- The magnet rotor of a small motor is bonded on a shaft. This piece backs the bond and keeps the rotor against its shoulder.
- It spins with them at up to 4,000 rpm.
- Datum: rear face of the shaft's hub, z = 0, rearward positive.
- Shaft: Ø33 beyond the hub; four M2.5 threads in the hub's face on Ø42 from 45°.
- Magnet rotor: bore Ø52, rear face at z 8.0. Its steel yoke reaches Ø56.4; the magnets lie outside that.
- Fixed bearing housing: a boss Ø47 that begins at z 3.0, and a wall at z 10.0 behind everything.
- One per motor, 1,000 motors a year.

The threads are 8 mm deeper than the face to be held, and a fixed boss fills the space between. A flat ring can't reach, so this is a cup turned from 6061 bar.

Its wall runs between the boss and the rotor: 51.9 mm outside, 49.6 mm inside, which leaves 1.3 mm to the boss. A 1.2 mm lip turns outward over the rotor's end. At 56 mm it stays on the yoke and off the magnets. Aluminium isn't magnetic, so it doesn't lead their field astray.

The lip touches the rotor while the 2 mm floor is still 0.1 mm off the hub. Tightening the screws closes that gap and springs the lip onto the rotor.

The four screw holes are countersunk, since only 0.9 mm remains between floor and boss. They are drilled in a jig.

The model, in FreeCAD:

```python
"""Rotor clamp."""

import math

import FreeCAD as App
import Part
from FreeCAD import Vector

EDGE = 0.3
LEAD = 0.5
CLEAR = {2: 2.4, 2.5: 2.9, 3: 3.4, 4: 4.5}
SINK_D = 5.5


def spaced(count, first):
    return [first + k * 360 / count for k in range(count)]


def polar(radius, angle):
    return radius * math.cos(math.radians(angle)), radius * math.sin(math.radians(angle))


def circle_of(diameter, angles):
    return [polar(diameter / 2, angle) for angle in angles]


STACK_L = 13
ROTOR_BORE_D = 52
REAR_SHOULDER_D = 33
COLLAR_D = 56
HUB_L = 5
CLAMP_FLOOR, CLAMP_BORE_D, CLAMP_LIP, CLAMP_GAP = 2, 49.6, 1.2, 0.1  # its lip bears on the magnet rotor before its floor seats
CLAMP_HOLES = circle_of(42, spaced(4, 45))


def chamfered(corners):
    """A closed profile of corners (diameter, z) or (diameter, z, chamfer), as plain (diameter, z) points."""
    points = []
    for k, (d, z, *size) in enumerate(corners):
        if not size:
            points.append((d, z))
            continue
        for other_d, other_z, *_ in (corners[k - 1], corners[(k + 1) % len(corners)]):
            share = size[0] / math.hypot((other_d - d) / 2, other_z - z)
            points.append((d + (other_d - d) * share, z + (other_z - z) * share))
    return points


def half_section(corners):
    """The face that is revolved about z."""
    points = [Vector(d / 2, 0, z) for d, z in chamfered(corners)]
    return Part.Face(Part.makePolygon(points + points[:1]))


CLAMP_REACH = STACK_L - HUB_L - CLAMP_GAP
ROTOR_CLAMP_PROFILE = [
    (REAR_SHOULDER_D + 1, 0, EDGE), (ROTOR_BORE_D - 0.1, 0, LEAD), (ROTOR_BORE_D - 0.1, CLAMP_REACH), (COLLAR_D, CLAMP_REACH),
    (COLLAR_D, CLAMP_REACH + CLAMP_LIP, EDGE), (CLAMP_BORE_D, CLAMP_REACH + CLAMP_LIP, EDGE), (CLAMP_BORE_D, CLAMP_FLOOR),
    (REAR_SHOULDER_D + 1, CLAMP_FLOOR, EDGE)]

clamp = half_section(ROTOR_CLAMP_PROFILE).revolve(Vector(0, 0, 0), Vector(0, 0, 1), 360)
for x, y in CLAMP_HOLES:
    clamp = clamp.cut(Part.makeCylinder(CLEAR[2.5] / 2, CLAMP_FLOOR, Vector(x, y, 0)))
    # a 90 degree countersink is as deep as its radius
    clamp = clamp.cut(Part.makeCone(0, SINK_D / 2, SINK_D / 2, Vector(x, y, CLAMP_FLOOR - SINK_D / 2)))

result = clamp
Part.show(result)
```
